This part closes the back of a freezer's foamed shell, round the compressor. x is from the centre line, y from the cabinet front, z from the floor, in mm.
- Foam-tight joints to: floor pan top, z 128.6 (between the runners the pan ends at y 462); roof underside, z 1728; side panels' inner faces, x ±372.9, and their 30 mm rear flanges, inner face y 679.4.
- Runners 110 wide at x ±314 pass below, up to z 136.6.
- Compressor space: behind y 480, up to z 360.
- Liner's back: y 401 below z 470, y 616 above. Leave 55 for insulation.
- Forward passages (x, z): 4 mm tubes at 288, 182 and 250, 182; 2 mm at 250, 222; 8 mm at 250, 262; 24.6 mm valve at 0, 372.
- Downward: 20 mm drain at x 0, y 663.
- Rearward: 14 mm sleeve at -245, 1405; 4.2 mm tapping screws at ±325, 430; ±264, 1404; and x -190, z 450, 850, 1250, 1650.
- 3,000 a year.

The shell must hold liquid foam, so every seam is a possible leak. One sheet, folded forward over the compressor and down in front of it, avoids two seams across the full width. It is laser-cut and folded from 0.6 mm galvanised steel, which needs no paint behind the cabinet.

The upright faces lie at y 460 and just inside the side panels' rear flanges. That leaves 59 mm of insulation in front of the compressor and about 63 mm behind the main chamber.

Flanges of 15 mm lap the floor pan, the roof and the side panels beside the compressor, which gives sealing tape a surface. Higher up, the flat sheet itself laps the side panels' rear flanges by 26 mm. The flanges stop short of the corners so that they can be folded, and tape closes those gaps. The lower corners are notched 0.5 mm clear of the runners' tops and inner sides. Outside each runner the notch leaves a hole about 4 mm wide and 8.5 mm high, up to the side panel. Tape must close this hole and the slit round the runner before the foam is poured.

Tube holes are 0.4 to 0.6 mm over size. Screw holes are 3.3 mm, so the tapping screws also bite in the sheet.

The part in FreeCAD (millimetres):

```python
"""Back sheet."""

import FreeCAD as App
import Part
from FreeCAD import Vector

Y, Z = Vector(0, 1, 0), Vector(0, 0, 1)
SIDES = (-1, 1)
PILOT = 3.3
HALF = 373.5
DEPTH = 680
BASE = 128
ROOF = 1729
SKIN = 0.6
SKIN_R = 1.5
RELIEF = 4
ROOF_T = 1
SHEET_LAP = 15
BACK = DEPTH - SKIN  # outer face of the back sheet
BAY_Y, BAY_Z = 460, 405  # compressor bay
TRACK = 314
RUNNER_T = 8
RUNNER_HALF = 55
STEP_Y = 400
VALVE = Vector(0, STEP_Y, 372)
DRAIN_D = 20
TUBE_D = 8
LINE_X = 250
DRAIN_Y, PORT = 663, Vector(-245, DEPTH, 1405)
SLEEVE_OD = 14
CORD_CLIPS = [Vector(-190, BACK, 1650 - 400 * k) for k in range(4)]
ROWS = [1440 - 50 * k for k in range(21)]
LOOP_IN, LOOP_OUT = Vector(288, 620, 182), Vector(LINE_X, 600, 182)
BRACKETS = [Vector(x * s, BACK, z) for x, z in ((325, 430), (264, ROWS[1] + 14)) for s in SIDES]
COMPRESSOR = Vector(0, 570, BASE)
SUCTION_STUB = Vector(60, 80, 134)


def holes(places, axis, d, reach=8):
    """Drills for holes along an axis, reaching to both sides of each place."""
    return [Part.makeCylinder(d / 2, 2 * reach, at - axis * reach, axis) for at in places]


def mirrored(half):
    return half + [Vector(-p.x, p.y, p.z) for p in reversed(half)]


def line(a, b):
    return Part.LineSegment(a, b).toShape()


def folded(middle, t, way, r=SKIN_R):
    """Sheet folded at right angles along a middle line, with inside radius r, extruded along way."""
    normal = Vector(way).normalize()
    edges = []
    at = middle[0] - normal.cross((middle[1] - middle[0]).normalize()) * (t / 2)
    for path in (middle, middle[::-1]):  # up one face of the sheet and back down the other
        start = path[0] + normal.cross((path[1] - path[0]).normalize()) * (t / 2)
        edges.append(line(at, start))
        at = start
        for before, corner, after in zip(path, path[1:], path[2:]):
            a, b = (corner - before).normalize(), (after - corner).normalize()
            centre = corner + (b - a) * (r + t / 2)
            bend = r + t / 2 - t / 2 * normal.cross(a).dot(b)  # inside or outside radius
            start, mid, end = [centre + v * bend for v in (b * -1, (a - b).normalize(), a)]
            edges += [line(at, start), Part.Arc(start, mid, end).toShape()]
            at = end
        end = path[-1] + normal.cross((path[-1] - path[-2]).normalize()) * (t / 2)
        edges.append(line(at, end))
        at = end
    return Part.Face(Part.Wire(edges)).extrude(way)


def back_folds():
    """The back sheet, with flanges that lap floor pan, roof and side panels."""
    m, side = SKIN / 2, HALF - 1.5 * SKIN
    low, top, y, z = BASE + SKIN + m, ROOF - ROOF_T - m, BAY_Y + m, BAY_Z - m
    x, floor, front = RELIEF - HALF, BASE + RELIEF, BAY_Y + 3
    back = folded([Vector(x, v, w) for v, w in (
        (y - SHEET_LAP, low), (y, low), (y, z), (BACK - m, z), (BACK - m, top), (BACK - SHEET_LAP, top))],
        SKIN, Vector(-2 * x, 0, 0))
    bay = folded(mirrored([Vector(side, y - SHEET_LAP, floor), Vector(side, y, floor)]),
                 SKIN, Z * (BAY_Z - 3 - floor))
    shelf = folded(mirrored([Vector(side, front, z + SHEET_LAP), Vector(side, front, z)]),
                   SKIN, Y * (DEPTH - RELIEF - front))
    sheet = back.multiFuse([bay, shelf]).removeSplitter()
    inner = TRACK - RUNNER_HALF - 0.5
    for s in SIDES:  # the runners pass here
        sheet = sheet.cut(Part.makeBox(HALF - inner, DEPTH, SKIN + RUNNER_T + 0.5,
                                       Vector(min(s * inner, s * HALF), 0, BASE)))
    return sheet


COLD = COMPRESSOR + SUCTION_STUB
DRIER = LOOP_OUT + Vector(0, 30, 40)

drills = holes([PORT], Y, SLEEVE_OD + 0.4)
drills += holes(BRACKETS + CORD_CLIPS, Y, PILOT)
for x, z, d in ((LOOP_IN.x, LOOP_IN.z, 4), (LOOP_OUT.x, LOOP_OUT.z, 4), (LINE_X, DRIER.z, 2), (LINE_X, COLD.z, TUBE_D)):
    drills += holes([Vector(x, BAY_Y, z)], Y, d + 0.6)
drills += holes([Vector(VALVE.x, BAY_Y, VALVE.z)], Y, 25)
drills += holes([Vector(0, DRAIN_Y, BAY_Z)], Z, DRAIN_D + 0.4)

result = back_folds().cut(drills).removeSplitter()
Part.show(result)
```
